Front half of a toy robot's head; 200,000 a year. x across, y above the floor, z forward from the seam.

- A cemented mask lies on the skin (x²/41² + z²/37²)^(m/2) + (|y−149|/L)^m = 1, with L 46, m 2.15 above y 149 and L 41, m 2.5 below. Its 2.5 mm pegs, parallel to z, stand at (±32.5, 145) and (±31, 171.5).
- The rear half has a rebate at y 133.7 to 178.3, 1.3 mm deep, 0.95 to 2.5 mm inside the skin. Its 2.3 mm tapping screws come through at (±23.8, 186.9) and (±28.6, 125.3), 5.5 mm past the seam.
- The torso's neck, 30 mm wide at the seam, reaches 12 mm forward and narrows by 3° on each side on the way. It has a groove from y 112.5 to 114.6, with 0.75 mm fillets at its roots, that must hold the head.
- Two 12 mm eye lenses at (±12.5, 155) share a bar whose front is at z 23.4, with screw holes at x 0 and ±21.6. A thumb may press an eye with 70 N.
- The face needs a mouth.

This half carries the face, so no screw may show in it: all four head screws come from the rear into blind bosses. It is moulded in ABS with a 2.2 mm wall, and everything inside points along z, the way the mould opens.

A tongue 1.2 mm high enters the rear half's rebate and keeps the seam flush. A collar floor, about 1.8 mm thick, closes round the neck in its groove and needs no screws. Chamfers on its edges lead the neck in.

The lens bar screws to three bosses from inside. A 70 N thumb on one eye, 12.5 mm along the 21.6 mm between two screws, pulls the outer one with about 40 N. Rims 0.9 mm high surround the eye holes.

Only one peg hole locates the mask, at 2.6 mm. The one across from it is a slot, 3.6 mm long, and the upper two are 3.1 mm, so moulding error can't jam the pegs. The mouth is a 1.7 mm relief with five grooves.

The part in build123d (millimetres):

```python
"""Front head."""

import math
from functools import cache
from typing import NamedTuple
from build123d import *

class Form(NamedTuple):
    """An egg-shaped skin. The powers say how full it is: 2 is an ellipse, more is squarer."""

    half: float  # half its width
    deep: float  # from the seam to its crown
    waist: float  # the y at which it is widest
    up: float  # from there to its top
    down: float  # and to its bottom
    power_up: float
    power_down: float
    power_across: float

    def grown(self, by):
        return self._replace(half=self.half + by, deep=self.deep + by, up=self.up + by, down=self.down + by)

    def end(self, rise):
        return (self.up, self.power_up) if rise > 0 else (self.down, self.power_down)

    def point(self, ray):
        """Where a ray from its middle meets it."""
        (length, m), n = self.end(ray.Y), self.power_across
        level = (abs(ray.X / self.half) ** n + abs(ray.Z / self.deep) ** n) ** (m / n) + abs(ray.Y / length) ** m
        return Vector(0, self.waist, 0) + ray * level ** (-1 / m)

    def height(self, x, y):
        """How far it stands from the seam at x, y."""
        (length, m), n = self.end(y - self.waist), self.power_across
        girth = max(1 - abs((y - self.waist) / length) ** m, 0) ** (n / m)
        return self.deep * max(girth - abs(x / self.half) ** n, 0) ** (1 / n)


WALL = 2.2
THIN = 1.6
DRAFT, SHUT_OFF = 0.7, 3  # the second for the edges of windows, where core and cavity shut on each other
PEG_HOLE = 2.6
PEG_CLEAR = 3.1
LIP_HIGH = 1.2  # tongue and rebate in the seams
PILOT = 1.8
BOSS_D = 4.8
SCREW_GRIP = 5.5  # of thread in its boss
MID_SCREW = 8
LONG_SCREW = 14
HEAD = Form(41, 37, 149, 46, 41, 2.15, 2.5, 2)
CROWN = Form(43, 37, 149, 49, 41, 2.3, 2.5, 2)
HEAD_BASE = 118.8
CROWN_EDGE = [(18, 176.3, 4.4, -1.1), (25, 183.5, 3.6, 0), (28.6, 184.5, 2.5, 0), (28.2, 206, 1.2, 0)]
CREST_FLOOR, CREST_TOP, CREST_FOOT, CREST_HALF = 194.2, 200, 16, 10
CREST_FRONT = 16
JAW_EDGE, JAW_DEEP = [(24, 116.4), (36.2, 117), (39, 122.6), (40.4, 128.5), (24, 129.8)], 11
JAW_TAB, JAW_TAB_DEEP = [(26, 113.2), (30.4, 113.2), (32.4, 117.4), (26, 117.4)], 4
COLLAR_HALF, COLLAR_DEEP = 27.2, 26
HEAD_SCREWS = [(23.8, 186.9, MID_SCREW), (28.6, 125.3, LONG_SCREW)]
EYE_X = 12.5
EYE_Y = 155
EYE_D = 12
EYE_RIM = 0.9
EYE_BAR = 21
EYE_BAR_THICK = 2.4
LENS_SCREWS = (-21.6, 0, 21.6)
MOUTH_EDGE, MOUTH_LIFT = [(7, 124, 1, 0), (15, 133, 1.2, 0), (12, 143, 1.2, 0), (4, 147, 1.2, 0)], 1.7
HEAD_PEGS = [(32.5, 145), (31, 171.5)]
DECK = 112.5
NECK_HALF = 15
NECK_DEEP = 12
NECK_GROOVE = DECK + 0.3 + WALL * 0.8
LEAD_IN = 0.4


def tan(degrees):
    return math.tan(math.radians(degrees))


@cache
def skin(form):
    """The half of a form that lies above its seam."""
    steps = [1.1 * (k / 13 - 1) for k in range(27)]
    net = [[form.point(Vector(2 * s, 2 * t, 1 - s * s - t * t)) for s in steps] for t in steps]
    sheet = Face.make_surface_from_array_of_points(net, tol=0.004, min_deg=3, max_deg=3)
    slab = Solid.make_box(200, 200, 80, Plane((-100, form.waist - 100, 0)))
    return min(slab.split(sheet, Keep.ALL), key=lambda half: half.volume)


def seam(form):
    """A form's section at its seam."""
    return skin(form).faces().filter_by(GeomType.PLANE)[0]


def pair(shape):
    return [shape, shape.mirror(Plane.YZ)]


def inset(points, by):
    """An anticlockwise polygon with each edge moved inward: by one amount, or by one for each arriving edge."""
    by = by if isinstance(by, list) else [by] * len(points)
    points, moved = [Vector(p[0], p[1]) for p in points], []
    for k, here in enumerate(points):
        after = (k + 1) % len(points)
        a, b = (here - points[k - 1]).normalized(), (points[after] - here).normalized()
        corner = here + (b * by[k] - a * by[after]) / a.cross(b).Z
        moved.append((corner.X, corner.Y))
    return moved


def prism(points, z0, z1, draft=DRAFT):
    """A polygon at z0, drawn to z1; it narrows by the draft on the way."""
    ends = ((points, z0), (inset(points, abs(z1 - z0) * tan(draft)), z1))
    return Solid.make_loft([Wire.make_polygon([(x, y, z) for x, y in outline]) for outline, z in ends], ruled=True)


def block(x0, x1, y0, y1, z0, z1, draft=DRAFT, r=0):
    """A rectangle at z0 with corners of radius r, drawn to z1; it narrows by the draft on the way."""
    ends = []
    for z, less in ((z0, 0), (z1, abs(z1 - z0) * tan(draft))):
        with BuildSketch(Plane(((x0 + x1) / 2, (y0 + y1) / 2, z))) as section:
            wide, high = abs(x1 - x0) - 2 * less, abs(y1 - y0) - 2 * less
            RectangleRounded(wide, high, r - less) if r else Rectangle(wide, high)
        ends.append(section.sketch.wire())
    return Solid.make_loft(ends, ruled=True)


def post(x, y, d, z0, z1, draft=DRAFT):
    """A circle at z0, drawn to z1; it narrows by the draft on the way."""
    base, high = Plane((x, y, z0), x_dir=(0, 1, 0), z_dir=(0, 0, z1 - z0)), abs(z1 - z0)
    return Solid.make_cone(d / 2, d / 2 - high * tan(draft), high, base) if draft else Solid.make_cylinder(d / 2, high, base)


def slot(x, y, long, wide, z0, z1, draft=0, angle=0):
    """A round-ended slot along x, long overall."""
    with BuildPart() as shape:
        with BuildSketch(Plane.XY.offset(z0)):
            with Locations((x, y)):
                SlotOverall(long, wide, rotation=angle)
        extrude(amount=z1 - z0, taper=draft)
    return shape.part


def both_sides(half, top=(0.5, 0)):
    """A symmetric outline from its right half; top is the bevel and bow of the edge across its upper end."""
    arriving = [row[2:] for row in half[1:]] + [top]
    left = [(-x, y, *edge) for (x, y, *_), edge in zip(half, arriving)][::-1]
    return half[1:] + left if half[0][0] == 0 else half + left


def bevelled(edge):
    """The corners at foot and face of a plate with that outline."""
    face = inset(edge, [row[2] for row in edge])
    return [(x, y, *corner, bow) for (x, y, _, bow), corner in zip(edge, face)]


def plate(base, top, corners, less=0):
    """A raised plate on the form base, with its face on the form top and bevels between. With less: the hollow under it."""
    top = top.grown(-less) if less else top
    foot, face = inset([c[:2] for c in corners], less), inset([c[2:4] for c in corners], less)

    def along(outline, k):
        a, b = Vector(outline[k - 1]), Vector(outline[k])
        out = Vector((b - a).Y, -(b - a).X).normalized() * corners[k][4]
        return [a + (b - a) * t + out * 4 * t * (1 - t) for t in (0, 0.25, 0.5, 0.75, 1)]

    levels = [[], [], [], []]
    for k in range(len(corners)):
        low = [Vector(p.X, p.Y, base.grown(0.3 - less).height(p.X, p.Y) - 0.5) for p in along(foot, k)]
        high = [Vector(p.X, p.Y, max(top.grown(0.15).height(p.X, p.Y), q.Z + 1)) for p, q in zip(along(face, k), low)]
        under = [Vector(p.X, p.Y, -8) for p in along(inset(foot, -0.12), k)]
        over = [Vector(p.X, p.Y, top.deep + 3) for p in along(inset(face, 0.12), k)]
        for level, points in zip(levels, (under, low, high, over)):
            level.append(Edge.make_spline(points, parameters=list(range(5))))
    with BuildPart() as raised:
        add(skin(top))
        add(Solid.make_loft([Wire(level) for level in levels], ruled=True), mode=Mode.INTERSECT)
    return raised.part


def relief(base, lift, edge):
    return plate(base, base.grown(lift), bevelled(edge))


def lip(form, y0, y1, tongue):
    """Between two heights: the tongue on a front shell's rim, or the rebate for it in the rear shell."""
    outer, inner, z0, z1 = (1.05, WALL - 0.05, 0, -LIP_HIGH) if tongue else (0.95, WALL + 0.3, 0, LIP_HIGH + 0.1)
    play = 0 if tongue else 0.3
    with BuildPart() as band:
        extrude(seam(form.grown(-outer)) - seam(form.grown(-inner)), amount=abs(z1 - z0), dir=(0, 0, z1 - z0))
        add(block(-60, 60, y0 - play, y1 + play, -5, 5, 0), mode=Mode.INTERSECT)
    return band.part


def pilot(x, y, z0, z1):
    """The hole that a tapping screw enters at z0."""
    return post(x, y, PILOT + 0.08, z0, z1, 0.55)


def pilots(screws):
    return [pilot(x, y, -0.5, SCREW_GRIP + 3) for x, y, *_ in screws]


def peg_tip(form, x, y):
    return form.grown(-WALL).height(x, y) - 1


def peg_hole(form, x, y, long, wide):
    floor = peg_tip(form, x, y) - 0.5
    return slot(x, y, long, wide, floor, 42, -0.55) if long > wide else post(x, y, wide, floor, 42, -0.55)


def spanning_peg_holes(form, spots, wider=0):
    """For armour that spans both sides: one hole locates it, the slot across from that clocks it, and the other two are clear."""
    (x0, y0), (x1, y1) = spots
    close, clear = PEG_HOLE + 2 * wider, PEG_CLEAR + 2 * wider
    return [peg_hole(form, x0, y0, close, close), peg_hole(form, -x0, y0, 2 * clear - close, close), *pair(peg_hole(form, x1, y1, clear, clear))]


HEAD_SCREW_PLACES = [(side * x, y, long) for x, y, long in HEAD_SCREWS for side in (1, -1)]
COLLAR_FOOT = DECK + 0.15


def crest(deep, less=0):
    """The ridge on the crown: a trapezoid with a sloping end."""
    low, high = CREST_FLOOR - 1 - 2.5 * less, CREST_TOP - less
    foot = [(x * (CREST_FOOT - less), low, -1) for x in (-1, 1)] + [(x * (CREST_HALF + 1 - less), low, deep + 1 - 1.5 * less) for x in (1, -1)]
    top = [(x * (CREST_HALF - less / 2), high, -1) for x in (-1, 1)] + [(x * (CREST_HALF - 1.5 - less / 2), high - 0.4, deep - 8 - less / 2) for x in (1, -1)]
    return Solid.make_loft([Wire.make_polygon(foot), Wire.make_polygon(top)], ruled=True)


@cache
def head_body(less, crest_deep):
    """Half a head without its surface relief: dome, crown, crest, jaws and collar. With less: the room inside."""
    crown_corners = bevelled(both_sides(CROWN_EDGE))
    with BuildPart() as head:
        add(skin(HEAD.grown(-less)))
        add(plate(HEAD, CROWN, crown_corners, less))
        flat = [(-CREST_FOOT + 3, CREST_FLOOR - less), (CREST_FOOT - 3, CREST_FLOOR - less), (CREST_FOOT + 9, 203 - less), (-CREST_FOOT - 9, 203 - less)]
        add(prism(flat, -1, 30, -DRAFT), mode=Mode.SUBTRACT)
        add(block(-50, 50, 90, HEAD_BASE + less, -1, 40, -DRAFT), mode=Mode.SUBTRACT)
        add(crest(crest_deep, less))
        add(pair(prism(inset(JAW_EDGE, less), 0, JAW_DEEP - less, 6)))
        with BuildSketch(Plane.XZ.offset(-HEAD_BASE - 4)):
            Ellipse(COLLAR_HALF - less, COLLAR_DEEP - less)
        collar = extrude(amount=20, mode=Mode.PRIVATE)
        add(collar & block(-50, 50, COLLAR_FOOT + less * 0.8, 150, 0, 30))
        add(block(-60, 60, 90, 220, 0, -10, 0), mode=Mode.SUBTRACT)
    return head.part


def neck_notch(wider=0):
    """The opening in the collar's floor that closes round the torso's neck."""
    return block(-NECK_HALF - 0.1 - wider, NECK_HALF + 0.1 + wider, DECK - 3, HEAD_BASE, -1, NECK_DEEP + 0.1 + wider, SHUT_OFF)


def notch_rim(shell):
    """The long edges of that opening. Their chamfers lead the neck in, and clear its fillets."""
    in_floor = shell.edges().filter_by_position(Axis.Y, DECK, NECK_GROOVE + 0.5).filter_by_position(Axis.Z, 1, NECK_DEEP + 0.2)
    return [edge for edge in in_floor if abs(edge.center().X) < NECK_HALF + 0.2 and edge.length > 5]


def jaw_tabs():
    return pair(prism(JAW_TAB, 0, JAW_TAB_DEEP, 6))


def eye_holes(wider=0):
    return pair(post(EYE_X, EYE_Y, EYE_D + 0.4 + 2 * wider, 26, 39, 0.55))


with BuildPart() as room:
    add(head_body(WALL, CREST_FRONT))
    add([post(x, y, BOSS_D + 0.6, 0, 32, -DRAFT) for x, y, _ in HEAD_SCREW_PLACES], mode=Mode.SUBTRACT)
    add([post(x, EYE_Y, BOSS_D, EYE_BAR + EYE_BAR_THICK, 38, -DRAFT) for x in LENS_SCREWS], mode=Mode.SUBTRACT)
with BuildPart() as mouth:
    add(relief(HEAD, MOUTH_LIFT, both_sides(MOUTH_EDGE, (1.2, 0))))
    add([slot(x, 134.5, 13 - abs(x) / 2, 1.6, 25, 42, angle=90) - skin(HEAD.grown(0.7)) for x in (-8, -4, 0, 4, 8)], mode=Mode.SUBTRACT)
with BuildPart() as shell:
    add([head_body(0, CREST_FRONT), *jaw_tabs()])
    add(mouth.part)
    add(pair(post(EYE_X, EYE_Y, EYE_D + 3.6, 28, 40, 3) & skin(HEAD.grown(EYE_RIM))))
    add(room.part, mode=Mode.SUBTRACT)
    add(neck_notch(), mode=Mode.SUBTRACT)
    chamfer(notch_rim(shell), LEAD_IN)
    add(eye_holes(), mode=Mode.SUBTRACT)
    add(pilots(HEAD_SCREW_PLACES) + spanning_peg_holes(HEAD, HEAD_PEGS), mode=Mode.SUBTRACT)
    add([pilot(x, EYE_Y, EYE_BAR + 2, HEAD.height(x, EYE_Y) - THIN) for x in LENS_SCREWS], mode=Mode.SUBTRACT)
    add(lip(HEAD, 134, 178, tongue=True))

result = shell.part
```
